One of 40 alike positive electrodes in a pack that must store at least 25 Ah. The coated foil is bought: 3.8 mAh/cm², on 0.02 mm metal foil. Datum: middle of the separator's lower edge.

- Separator folds: 94 mm wide, 206 mm high.
- Facing negatives: 92 × 203 mm, centred in the folds. They must overhang this plate by 1 to 2 mm on every edge.
- Plates repeat every 0.36 mm, of which 0.18 mm is free for this one.
- Current leaves to a lead 15 mm wide, centred 21 mm left of the middle. For the outermost plate, the joint lies 15.6 to 22 mm sideways from the plate and 15 to 18.7 mm above the separator. All 40 connections must close up there without gaps.
- Each plate carries 0.63 A.
- No burr may pierce the 0.03 mm separator.
- 4 million a year.

An overhang of 1.5 mm sets the plate at 89 × 200 mm. Forty of them hold 40 × 178 × 3.8 = 27 Ah, above the 25 asked.

At 4 million a year the plates are stamped from coated aluminium coil, 0.18 mm thick over its coats. Corners have a 0.8 mm radius, so that they don't catch the separator. Stamping also leaves a burr along the edges, which the rounded corners don't remove and which could pierce the 0.03 mm separator. The drawing therefore caps the burr at 0.015 mm above the plate's face, half the separator's thickness. The burr grows as the die wears, so it is measured on samples through each run, and the die is reground before it reaches the cap.

The connection is a long bare tab in one piece with the foil, 15 mm wide like the lead and centred 21 mm left. At 0.3 mm² of foil it carries 2.1 A/mm². It rises 6 mm above the separator, then bends and runs 22 mm sideways.

The bend angle follows from the pitch. Tabs laid over at 60° from upright stand 0.36 × cos 60° = 0.18 mm apart, the coated sheet's thickness, at which the tab is drawn too. The bare foil is thinner, so the weld presses the bundle together. One plate shape serves all 40 places.

The model, in OpenSCAD:

```openscad
// Front positive plate. LiFePO4 on 0.02 aluminium foil. The long bare tab is combed toward +y.
// Stamped: burr at most 0.015 above the face on every edge, half of FILM_T.

$fn = 96;

POS_T = 0.18;
NEG_T = 0.12;
FILM_T = 0.03;
POS_W = 89;
POS_H = 200;
OVERHANG = 1.5;
PLATE_R = 0.8;
TAB_W = 15;
TAB_GAP = 1;
TAB_H = 6;
TAB_R = 1;
TAB_REACH = 22;
PLATE_PITCH = POS_T + NEG_T + 2 * FILM_T;
NEG_H = POS_H + 2 * OVERHANG;
STACK_H = NEG_H + 2 * OVERHANG;
FOLD_Z = STACK_H + TAB_H;
eps = 0.01;

// The angle from upright at which the tabs of a pack close up, face to face, into one bundle.
lean = acos(POS_T / PLATE_PITCH);

// Each pack has an outer tab at +x and an inner one at -x, so that the bundles of the two packs pass each other.
flush = (POS_W - TAB_W) / 2;
tab_x = TAB_W + TAB_GAP - flush;

// Plate with the root of its tab; the top of the tab stays square.
module outline() {
    offset(r = -PLATE_R) offset(delta = PLATE_R) {
        translate([0, STACK_H / 2])
            offset(r = PLATE_R) offset(delta = -PLATE_R)
                square([POS_W, POS_H], center = true);
        translate([tab_x - TAB_W / 2, STACK_H - TAB_H])
            square([TAB_W, TAB_H]);
    }
}

function bend(r) = [
    for (i = [0 : $fn / 6])
        let (a = lean * i / ($fn / 6))
        [TAB_R - r * cos(a), FOLD_Z - TAB_R * tan(lean / 2) + r * sin(a)]
];

// Side view of the tab: upright, then bent over by the lean.
module tab_profile() {
    tip = [TAB_REACH, FOLD_Z + TAB_REACH / tan(lean)];
    side = POS_T / 2 * [-cos(lean), sin(lean)];
    inner = bend(TAB_R - POS_T / 2);

    polygon(concat(
        [[-POS_T / 2, STACK_H - eps]],
        bend(TAB_R + POS_T / 2),
        [tip + side, tip - side],
        [for (i = [len(inner) - 1 : -1 : 0]) inner[i]],
        [[POS_T / 2, STACK_H - eps]]
    ));
}

union() {
    rotate([90, 0, 0])
        linear_extrude(POS_T, center = true)
            outline();
    translate([tab_x, 0, 0])
        rotate([90, 0, 90])
            linear_extrude(TAB_W, center = true)
                tab_profile();
}
```
